This is the front half of the dark waist shell of a 900 g toy robot. It closes the body between torso and base, and holds a round light.

Datum: x from the centre, y = 0 at the seam with the rear half, front negative, z from the floor.
- Rear half: 122 mm wide at the seam, with a rebate 1.3 deep that leaves a 1.05 outer skin.
- Torso: slides over the upper part; the opening in its underside is 122.4 wide, and its inside, 126.6 wide above that, reaches y -29.8. Its lower edge runs from z 90 at the sides to 124 in the middle. It stands proud and takes falls on the face.
- Base: 116 x 46, rises inside to z 85.
- Frame: two pillars at (±50.5, 101), with 5.8 mm sockets whose floors lie at y -10.3.
- Light: 56.6 mm ring centred at z 101, flush with the face, with a flange from 2.2 behind it. Its reflector's lugs sit at (±34.5, 101), y -20.2.
- 20,000 a year.

The torso takes the knocks, so ABS is enough here. The shell is moulded with 2.2 mm walls and 1° of draft, and everything draws along y in a plain two-plate tool.

The face lies at y -29.8, right behind the torso. The upper edge runs from about z 106 at the sides to 135 in the middle, 9 mm or more behind the torso's edge, so no gap opens between them.

A 57.1 mm hole takes the light's ring with 0.25 mm of play all round. The 2.2 mm wall sets the ring flush when its flange lies against the inside. Two 5 mm bosses end at y -20.2 for the reflector's screws, which clamp the light from behind.

Two ribbed 5.6 mm bosses reach into the frame's pillars. Screws from the rear pull the shell onto the frame there, and none shows in front. A tongue 1.2 mm high lines up the seam. The shell is cut out to clear the base by 0.2 mm.

CAD program (build123d, mm):

```python
"""Belt front."""

import math
from build123d import *

FRONT = -1
WALL, INSIDE_R = 2.2, 0.8
DRAFT, RIB_DRAFT, BORE_DRAFT = 1, 0.5, 0.6
PLAY = 0.2
LIP = 1.2  # height of the stepped joint between two shells
LEAD_IN = 0.3
PILOT = 2.1
BOSS_D = 5.6
SMALL_PILOT = 1.8
SMALL_BOSS_D = 5
TORSO_DEPTH = 32
BELT_W, BELT_DEPTH, BELT_TOP = 61, TORSO_DEPTH - WALL, 150
BELT = [(0, 42.5, 48), (BELT_W, 63.5, 10), (BELT_W, BELT_TOP, 0)]
BELT_EDGE = [(70, 30, 0), (70, 101, 0), (0, 142, 44)]  # upper edge, under the torso
BASE_W = 58
BASE_DEPTH = 23
BASE_R = 5
BASE_TOP = 85
ARCH_TOP = 30
PILLAR_END = -11.5
PILLAR_SEAT = 1.2
BELT_SCREWS = [(50.5, 101)]
COVER_Y = BELT_DEPTH - WALL
BELLY_Z = 101
RING_R = 28.3
LAMP_PLAY = 0.25
REFLECTOR_DEPTH = 9.6
BELLY_SCREW_X = 34.5
AXES = {"x": Vector(1, 0, 0), "y": Vector(0, 1, 0), "z": Vector(0, 0, 1)}
CUT, KEEP = Mode.SUBTRACT, Mode.INTERSECT


def pair(points):
    """The points and their mirror images about the centre line."""
    return [q for x, *rest in points for q in ([(x, *rest), (-x, *rest)] if x else [(x, *rest)])]


def lean(length, draft):
    return abs(length) * math.tan(math.radians(draft))


def polygon(corners):
    """A closed outline through corners of (u, v) or (u, v, radius)."""
    with BuildSketch() as sketch:
        with BuildLine():
            ends = []
            for k, corner in enumerate(corners):
                at, r = Vector(corner[:2]), corner[2] if len(corner) > 2 else 0
                a, b = ((Vector(c[:2]) - at).normalized() for c in (corners[k - 1], corners[(k + 1) % len(corners)]))
                half = math.radians(a.get_angle(b)) / 2
                ends.append((at + a * r / math.tan(half), at + b * r / math.tan(half)))
                if r:
                    ThreePointArc(ends[-1][0], at + (a + b).normalized() * (r / math.sin(half) - r), ends[-1][1])
            for k in range(len(ends)):
                Line(ends[k - 1][1], ends[k][0])
        make_face()
    return sketch.sketch


def symmetric(half):
    return polygon(half + [(-x, *rest) for x, *rest in reversed(half) if x])


def oblong(u0, u1, v0, v1, r=0):
    return polygon([(u0, v0, r), (u1, v0, r), (u1, v1, r), (u0, v1, r)])


def inset(sketch, amount):
    return Sketch([Face(f.outer_wire().offset_2d(-amount, kind=Kind.INTERSECTION)) for f in sketch.faces()])


def plane(axis, at):
    """The sketch plane across an axis: (y, z) for x, (x, z) for y, (x, y) for z."""
    return {"x": Plane.YZ.offset(at), "y": Plane.XZ.offset(-at), "z": Plane.XY.offset(at)}[axis]


def pad(sketch, axis, start, end, draft=0, mode=Mode.ADD):
    """Extrudes a sketch along an axis; with draft it narrows from start to end."""
    if draft:
        return blend(sketch, inset(sketch, lean(end - start, draft)), axis, start, end, mode)
    return extrude((plane(axis, start) * sketch).faces(), abs(end - start), dir=AXES[axis] * (end - start), mode=mode)


def blend(first, last, axis, start, end, mode=Mode.ADD):
    return loft([(plane(axis, start) * first).face(), (plane(axis, end) * last).face()], ruled=True, mode=mode)


def turned(profile, axis="z", points=((0, 0),), mode=Mode.ADD):
    """Revolves a profile of (radius, height[, corner radius]) about the axis, once at each point."""
    with BuildPart() as one:
        revolve((Plane.XZ * polygon([(r, -h if axis == "y" else h, *rest) for r, h, *rest in profile])).faces(), Axis.Z)
    return add([plane(axis, 0).location * Pos(point) * one.part for point in points], mode=mode)


def peg(d, points, axis, start, end, draft=0, mode=Mode.ADD):
    """Round bosses of diameter d at their start; a negative draft widens them toward the end."""
    return turned([(0, start), (d / 2, start), (d / 2 - lean(end - start, draft), end), (0, end)], axis, points, mode)


def hole(d, points, axis, mouth, end, draft=0, mode=CUT):
    """Holes with a lead-in at their mouth."""
    step = math.copysign(LEAD_IN, end - mouth)
    return turned([(0, mouth), (d / 2 + LEAD_IN, mouth), (d / 2, mouth + step), (d / 2 - lean(end - mouth, draft), end), (0, end)],
                  axis, points, mode)


def pilot(d, points, axis, mouth, end):
    """Cored holes for thread-forming screws; the deep ones taper."""
    deep = abs(end - mouth) > 3 * d
    return hole(d + 0.1 * deep, points, axis, mouth, end, BORE_DRAFT * deep)


def seam(outline, side):
    """The stepped joint: a tongue on the front shell, a rebate in the rear one."""
    if side == FRONT:
        with BuildSketch() as tongue:
            add(outline(WALL / 2 + 0.05))
            add(outline(WALL - 0.1), mode=CUT)
        pad(tongue.sketch, "y", 0, LIP)
    else:
        pad(outline(WALL / 2 - 0.05), "y", 0, LIP + 0.1, mode=CUT)


def front_bosses(points, depth):
    """Ribbed bosses from a front shell's wall into the seats of the frame's pillars"""
    wall, tip = -(depth - WALL), PILLAR_END + PILLAR_SEAT
    peg(BOSS_D, points, "y", tip, wall, -RIB_DRAFT)
    for x, z in points:
        for w, h in ((4.6, 0.7), (0.7, 4.6)):
            pad(oblong(x - w, x + w, z - h, z + h), "y", wall, PILLAR_END - 4, RIB_DRAFT)
    pilot(PILOT, points, "y", tip, wall + 0.3)


def room(outline, side, depth):
    """Hollows a shell, with a radius at the foot of its walls."""
    with BuildPart() as core:
        pad(inset(outline, WALL), "y", 0, side * depth, DRAFT)
        fillet(core.faces().sort_by(Axis.Y)[0 if side == FRONT else -1].edges(), INSIDE_R)
    return add(core.part, mode=CUT)


def base_plan(by=0.0):
    """The base seen from above, drafted toward front and rear."""
    w, d = BASE_W - by, BASE_DEPTH - by
    return symmetric([(w - lean(d, DRAFT), -d, BASE_R - by), (w, 0, 0), (w - lean(d, DRAFT), d, BASE_R - by)])


def belt_shell(side):
    with BuildPart() as shell:
        pad(symmetric(BELT), "y", 0, side * BELT_DEPTH, DRAFT)
        room(symmetric(BELT), side, COVER_Y)
        seam(lambda by: inset(symmetric(BELT), by), side)
        pad(base_plan(-PLAY), "z", ARCH_TOP, BASE_TOP, mode=CUT)
        pad(symmetric(BELT_EDGE), "y", -2 * side, side * TORSO_DEPTH, DRAFT, KEEP)
    return shell.part


lamp_screws = pair([(BELLY_SCREW_X, BELLY_Z)])
with BuildPart() as shell:
    add(belt_shell(FRONT))
    front_bosses(pair(BELT_SCREWS), BELT_DEPTH)
    peg(SMALL_BOSS_D, lamp_screws, "y", REFLECTOR_DEPTH - BELT_DEPTH, -COVER_Y, -RIB_DRAFT)
    pilot(SMALL_PILOT, lamp_screws, "y", REFLECTOR_DEPTH - BELT_DEPTH, -COVER_Y - 0.3)
    hole(2 * (RING_R + LAMP_PLAY), [(0, BELLY_Z)], "y", -COVER_Y, -BELT_DEPTH)

result = shell.part
```
